- The glowing orange end of a toy robot's cannon.
- Datum: the inner face of the muzzle's end wall, on the barrel's axis; forwards is positive.
- The wall is 2 mm thick, with a 15.8 mm hole. The muzzle is made in two halves that close round the tip. Behind the wall is a round chamber, 17 mm across.
- A 3 mm lamp shines forwards from the axis; its end lies 7.4 mm behind the datum. The barrel's end lies 10 mm behind it.
- Load: 32 N at the front end, in any direction, when a child forces the arm. The tip must not come out, as it is small enough to swallow.
- 100,000 a year.

It has to pass light and stay in, so it is a clear orange cup with a flange. PC is tough enough for a part that meets every knock first.

The flange is 16.7 mm across and 1.3 mm thick. It is wider than the hole by 0.45 mm all round, so the closed muzzle traps it against a pull. Cement holds it against a push. The cup's body is 15.6 mm across and fills the hole with slight play.

It stands about 9 mm out of the muzzle. A side load of 32 N there gives about 290 N mm at the hole; with a 1.5 mm wall that is only 1 to 2 N/mm2. The thin wall also lets the light through. The front edge is rounded with a 4 mm radius. A button 5.8 mm across stands 1.5 mm out of the middle. The open back faces the lamp and lets the core out.

The part in build123d (millimetres):

```python
"""Muzzle tip. Stands on its flange at z = 0, which lies 1.3 mm behind the inner face of the muzzle's end wall; +z points forwards."""

import math
from typing import NamedTuple
from build123d import *

WALL, DRAFT = 2.0, 1.5  # thickness of the muzzle's wall; draft of the tip, in degrees
RIB_DRAFT = 0.6


def tan(degrees):
    return math.tan(math.radians(degrees))


MUZZLE_SPAN = (-98.5, -115.5)
TIP_R = 7.8
TIP_Z = -124
TIP_FLANGE_Z = MUZZLE_SPAN[1] + WALL + 1.8


class View(NamedTuple):
    """A drawing plane: u runs across it, v up it, and w out of it, the way the mould opens."""
    u: tuple
    v: tuple
    w: tuple
    origin: tuple = (0, 0, 0)

    def at(self, u, v, w=0.0):
        return Vector(self.origin) + Vector(self.u) * u + Vector(self.v) * v + Vector(self.w) * w

    def raised(self, w):
        return self._replace(origin=tuple(self.at(0, 0, w)))

    def opposite(self):
        return self._replace(w=tuple(-Vector(self.w)))

    def sloped(self, u, v, w, per_u, per_v):
        """The same view drawn on a slanted face through (u, v, w); the pull stays as it is."""
        pull = Vector(self.w)
        return View(tuple(Vector(self.u) + pull * per_u), tuple(Vector(self.v) + pull * per_v), self.w, tuple(self.at(0, 0, w - per_u * u - per_v * v)))

    def seat(self, u, v, w):
        """Where a screw or lamp stands whose own z points along w."""
        return Location(Plane(self.at(u, v, w), x_dir=self.u, z_dir=self.w))


UP = View((1, 0, 0), (0, 1, 0), (0, 0, 1))


def peg(view, u, v, d, w0, w1, draft=RIB_DRAFT, tip=None):
    """A round boss or hole, d across at w0; it narrows toward w1 by the draft, or to the tip's diameter."""
    long, plane = abs(w1 - w0), Plane(view.at(u, v, w0), z_dir=Vector(view.w) * (w1 - w0))
    tip = d - 2 * long * tan(draft) if tip is None else tip
    return Solid.make_cylinder(d / 2, long, plane) if tip == d else Solid.make_cone(d / 2, tip / 2, long, plane)


def turned(origin, along, toward, profile, arc=360):
    """A profile of (radius, place along the axis[, fillet]) revolved."""
    points = [origin + toward * p[0] + along * p[1] for p in profile]
    face = Face(Wire.make_polygon(points))
    for point, corner in zip(points, profile):
        if len(corner) > 2:
            face = face.fillet_2d(corner[2], [face.vertices().sort_by_distance(point)[0]])
    return Solid.revolve(face, arc, Axis(origin, along))


def upright(view, u, v, profile):
    """A revolve about the pull."""
    pull = Vector(view.w)
    return turned(view.at(u, v), pull, Plane((0, 0, 0), z_dir=pull).x_dir, profile)


def knob(view, u, v, r, high, edge, wall=0.0, cove=0.0):
    """A drafted round boss from the parting up, with a rounded rim."""
    return upright(view, u, v, [(0, 0), (r - wall, 0), (r - wall - high * tan(DRAFT), high - wall, max(edge - wall, cove, 0.4)), (0, high - wall)])


def cut(solids):
    add(solids, mode=Mode.SUBTRACT)


def tip_form(wall=0.0):
    return knob(UP, 0, 0, TIP_R, TIP_FLANGE_Z - TIP_Z - 1.5, 4, wall)


with BuildPart() as tip:
    add(tip_form())
    add(peg(UP, 0, 0, 2 * TIP_R + 1.1, 0, 1.3))
    add(knob(UP, 0, 0, 3.2, TIP_FLANGE_Z - TIP_Z, 1.6))
    cut(tip_form(1.5))

result = tip.part
```
